To keep a robot's lifting arm where it is when power fails, a weight inside the column must balance the arm's 31 N to within 10 N, also with a 2.5 N plate. It slides 635 mm in a 75 × 49 mm hollow on 0.5 mm liners, between the base's top at z 31 above the bench and a cap whose inside is at z 792, and may overrun by 8 mm at each end; with x and y from the main axis, the hollow spans x −38 to 37 and y 112.5 to 161.5. A 9 mm belt, centred on x 27.5 with its back at y 124.3, is gripped by a 20 mm high clamp, centred 7.5 mm above the weight's middle, with M3 threads at x 21, 12 mm apart, tightened from behind; pulley flanges reach y 124.9 beside the weight's path, two sensors outside the left wall, at z 149 and 737, read a 5 × 3 mm magnet at y 127, 45 mm above the weight's middle, and 150 are needed a year.

The room sets the length: 792 − 31 − 635 − 2 × 8 = 110 mm. With a section of 73 × 47 mm, which leaves 1 mm all round for liners and play, steel gives 349 cm³ × 7.85 g/cm³ = 2.74 kg, or 26.9 N. The arm is then about 4 N heavier, and 6.5 N with a plate. Aluminium of this size would weigh only 0.94 kg.

S235 bar of 75 × 50 mm is sawn, milled and zinc plated against rust.

- **Belt seat:** one front corner is cut away to y 124.3, so the belt's back lies flat under its clamp.
- **Relief:** above and below that 20 mm seat the cut goes on to y 126, which clears the pulley flanges by 1.1 mm.
- **Clamp screws:** they pass through from the rear, with their heads sunk to y 149.
- **Magnet:** it sits in a 12 mm wide recess, 3 mm deep, because steel close round it would short its field.

CAD program (CadQuery, mm):

```python
"""Counterweight."""

import math
import cadquery as cq

PITCH = 3
CORD = 0.38
BACK = 1.18
LIFT_DRIVE = (24, 24, 486)
MAGNET_H = 3
LIFT_MAGNET_Z = 454
HEIGHT = 800
SPINE_X = 42
LIFT_Y = 112
CLAMP_X = 21
WEIGHT_Z = 409
WEIGHT_CLAMP_Z = 416.5
WEIGHT_X = (-37, 36)
WEIGHT_Y = (113.5, 160.5)
WEIGHT_H = 110
BOARD_Y = 127


def tip_r(teeth):
    return teeth * PITCH / math.tau - CORD


LIFT_R = tip_r(LIFT_DRIVE[0])
WEIGHT_HOLES = [(WEIGHT_CLAMP_Z - 6, CLAMP_X), (WEIGHT_CLAMP_Z + 6, CLAMP_X)]  # (z, x)


def block(x0, x1, y0, y1, z0, z1):
    return cq.Workplane("XY", origin=(x0, y0, z0)).box(x1 - x0, y1 - y0, z1 - z0, centered=False)


weight = block(*WEIGHT_X, *WEIGHT_Y, WEIGHT_Z - WEIGHT_H / 2, WEIGHT_Z + WEIGHT_H / 2)
weight = weight.cut(block(16, SPINE_X, 0, LIFT_Y + LIFT_R + BACK, 0, HEIGHT))  # the belt's seat

# deeper, to pass the pulleys' flanges
for z0, z1 in ((0, WEIGHT_CLAMP_Z - 10), (WEIGHT_CLAMP_Z + 10, HEIGHT)):
    weight = weight.cut(block(16, 60, LIFT_Y, LIFT_Y + 14, z0, z1).edges("|Y").fillet(6.5))

weight = (
    weight.copyWorkplane(cq.Workplane("ZX", origin=(0, WEIGHT_Y[1], 0)))
    .pushPoints(WEIGHT_HOLES)
    .cboreHole(3.4, 6.5, WEIGHT_Y[1] - 149)
)

magnet = cq.Workplane("YZ", origin=(WEIGHT_X[0], BOARD_Y, LIFT_MAGNET_Z)).circle(12 / 2).extrude(MAGNET_H)
weight = weight.cut(magnet)  # wide, so that the steel doesn't short the magnet

result = weight
```
